This is the tube of a double-acting cylinder that closes a rail clamp. Distances are from the base pin's axis.

- A welded base meets the tube at 16 mm, with a 49.8 mm spigot reaching in to 22.
- The 50 mm piston travels between 46 and 221 mm, measured over its ends.
- A gland screws into the far end, at 290 mm, with an M54 × 1.5 thread 20 mm long. Its seal, for a 50 mm bore, lies 29.6 to 35 mm inside that end and must not be cut going in.
- Two welded port bosses, 22 mm across, stand at 34 and 242 mm, with G1/4 threads tapped after welding.

The tube lies between arms 66 mm apart; leave at least 1 mm each side. Working pressure is 100 bar, giving 19.6 kN end load. It must also bear the carrier's full 210 bar.

Drawn S355 tube is close to size and welds well. It is turned to 274 mm length, then honed to 50 mm after the base and bosses are welded, since welding pulls the bore.

A 60 mm outside gives a 5 mm wall and 3 mm of air at each arm. At 210 bar the hoop stress at the bore is 21 × (30² + 25²) / (30² − 25²) = 116 MPa, a third of yield. Under the gland's thread only 3 mm of wall remains, but that length is outside the seal and sees only the end pull: at 210 bar, 41.2 kN over 537 mm² is 77 MPa, under a quarter of yield.

The thread is 24 mm deep, 4 more than the gland needs. Below it a cone narrows from 52 to 50 mm over 3 mm and closes the seal as it enters.

Each boss sits in a flat recess 2 mm deep, which places it. The holes are 13.5 mm, so the tap can run out through them.

The part in FreeCAD (millimetres):

```python
"""Barrel."""

import FreeCAD as App
import Part
from FreeCAD import Vector

LEAD_IN = 1
BORE = 50
BARREL_D = 60
BASE_SHOULDER = 16
BARREL_END = 290
GLAND_THREAD = 54
BARREL_THREAD_L = 24
PORTS = (34, 242)
BOSS_D, BOSS_L, BOSS_SEAT = 22, 14, 28
PORT_HOLE = 13.5  # the tap's lead runs out into it

barrel = Part.makeCylinder(BARREL_D / 2, BARREL_END - BASE_SHOULDER, Vector(0, 0, BASE_SHOULDER))
barrel = barrel.cut(Part.makeCylinder(BORE / 2, BARREL_END))

thread_z = BARREL_END - BARREL_THREAD_L
barrel = barrel.cut(Part.makeCylinder(GLAND_THREAD / 2, BARREL_THREAD_L, Vector(0, 0, thread_z)))
barrel = barrel.cut(
    Part.makeCone(BORE / 2, BORE / 2 + LEAD_IN, 3 * LEAD_IN, Vector(0, 0, thread_z - 3 * LEAD_IN))
)

for z in PORTS:
    seat = Vector(BOSS_SEAT, 0, z)
    barrel = barrel.cut(Part.makeCylinder(BOSS_D / 2, BOSS_L, seat, Vector(1, 0, 0)))
    barrel = barrel.cut(Part.makeCylinder(PORT_HOLE / 2, BOSS_L, seat, Vector(-1, 0, 0)))

result = barrel.removeSplitter()
Part.show(result)
```
